Support the antenna socket at the tail of a drone, so that a knock on the antenna doesn't tear the socket from its circuit board. Measure from the point on the deck midway between two posts; y points aft.

- The posts are 5 mm in diameter, at x = ±13. They are open at the top during assembly.
- The socket is a 6.35 mm threaded barrel along y, 7.3 mm above the deck. It is fixed to its board, which is lowered from above after this part is in. The board, 28 mm wide and 1.6 mm thick, is then screwed to the deck on four feet in a 20 mm square, the rear two at y = -8.5.
- The barrel's shoulder, 8 mm square, faces aft at y = -1.5. The antenna's plug starts 7 mm behind the shoulder.
- Between them come a 0.5 mm washer, 10 mm across, and a 1.8 mm nut. The plug's own nut is tightened to 0.5 N m.
- The antenna weighs under 10 g and reaches about 112 mm aft.
- 3,000 a year; the shop has no printing in soft plastics.

The part is milled from aluminium 6061. A soft one wouldn't protect the socket, which can swing only as far as its screwed-down board bends. Against an upward knock a TPU bulkhead would resist twist with about 0.4 N m per radian (modulus 50 MPa) and the board's edge with about 18, so the board would take some 98%.

Aluminium is over 1,000 times as stiff, which gives the bulkhead about 550 N m per radian. Each post is aluminium too, 35 mm long between two decks, and resists at its foot with at least 3EI/L = 3 x 69,000 x 27 / 35 N mm, or 160 N m per radian. Bulkhead and both posts in series give 1 / (1/550 + 1/320) = 200, so the board takes 18 / 218, some 8%. Before the rings bear, their 0.05 mm of play over 11 mm of height lets them tilt by 0.0045 radian, which costs the board 0.08 N m.

Slide it on while the posts' M3 screws are still loose, then tighten them: in their 3.2 mm deck holes the posts can stand 0.2 mm too near or too far apart, and the bores allow only 0.05. Tighten the socket's nut before the board's screws, so that the clamp doesn't strain the joint. The rings stand beside this nut, so turn it with an 8 mm nut driver from behind, before the antenna is on.

Two rings, 11 mm high with 5.05 mm bores, slide down over the 5 mm posts; the barrel in its notch then keeps the part down. Between them stands a bulkhead 20 mm wide, 11 mm high and 3 mm thick. The corners beside the rings are rounded by 1.6 mm, so that a 3 mm cutter reaches them. Shoulder and nut clamp it. Of the 7 mm up to the plug, bulkhead, washer and nut use 5.3, so the plug never meets the nut.

The socket arrives from above on its board, so a closed hole can't work. The bulkhead has a notch instead, open at the top, with a round bottom of 6.55 mm that seats the barrel at 7.3 mm.

The weak places are the 4 mm left under the notch, the 3 mm wide necks to the rings and the rings' 1.1 mm walls. A pull test should confirm them.

The model, in CadQuery:

```python
"""Tail mount, milled from aluminium 6061. Two rings for the tail standoffs carry a bulkhead, in whose notch the SMA jack is clamped.
The origin lies on the deck, 97 mm ahead of the point midway between the posts."""

import cadquery as cq

LOWER_T = 3
ARM_T = 7
MAIN_T = 3
BUTTON_HEAD = {3: (5.7, 1.65, 2), 4: (7.6, 2.2, 2.5)}  # ISO 7380: head diameter, head height, key
LOWER_Z = BUTTON_HEAD[4][1]
ARM_Z = LOWER_Z + LOWER_T
MAIN_Z = ARM_Z + ARM_T
DECK_Z = MAIN_Z + MAIN_T
TAIL_POST = (13, 97)
POST_D = 5
POST_PLAY = 0.05  # the rings slide over the posts
CORNER_R = 1.6  # a 3 mm cutter reaches the corners beside the rings
TAIL_RING_R, TAIL_RING_H, BULKHEAD_T, BULKHEAD_W, BULKHEAD_H = 3.6, 11, 3, 20, 11
BULKHEAD_Y = TAIL_POST[1]  # the antenna's plug stands behind posts and deck, where fingers and a spanner turn its nut to 0.5 N m
SMA_D = 6.35
SMA_Z = DECK_Z + 7.3


def both_sides(*points):
    return [(side * x, y) for x, y in points for side in (1, -1)]


rings = (
    cq.Workplane("XY")
    .pushPoints(both_sides(TAIL_POST))
    .circle(TAIL_RING_R)
    .extrude(TAIL_RING_H)
)
holes = (
    cq.Workplane("XY")
    .pushPoints(both_sides(TAIL_POST))
    .circle((POST_D + POST_PLAY) / 2)
    .extrude(TAIL_RING_H)
)
notch = (  # the notch runs out at the top
    cq.Workplane("XZ", origin=(0, BULKHEAD_Y, SMA_Z - DECK_Z + BULKHEAD_H / 2))
    .slot2D(BULKHEAD_H + SMA_D + 0.2, SMA_D + 0.2, 90)
    .extrude(BULKHEAD_T, both=True)
)

result = (
    cq.Workplane("XY", origin=(0, BULKHEAD_Y, 0))
    .box(BULKHEAD_W, BULKHEAD_T, BULKHEAD_H, centered=(True, True, False))
    .union(rings)
    .cut(holes)
    .edges("|Z")
    .filter(lambda e: abs(e.Center().x) < BULKHEAD_W / 2)
    .fillet(CORNER_R)
    .cut(notch)
)
```
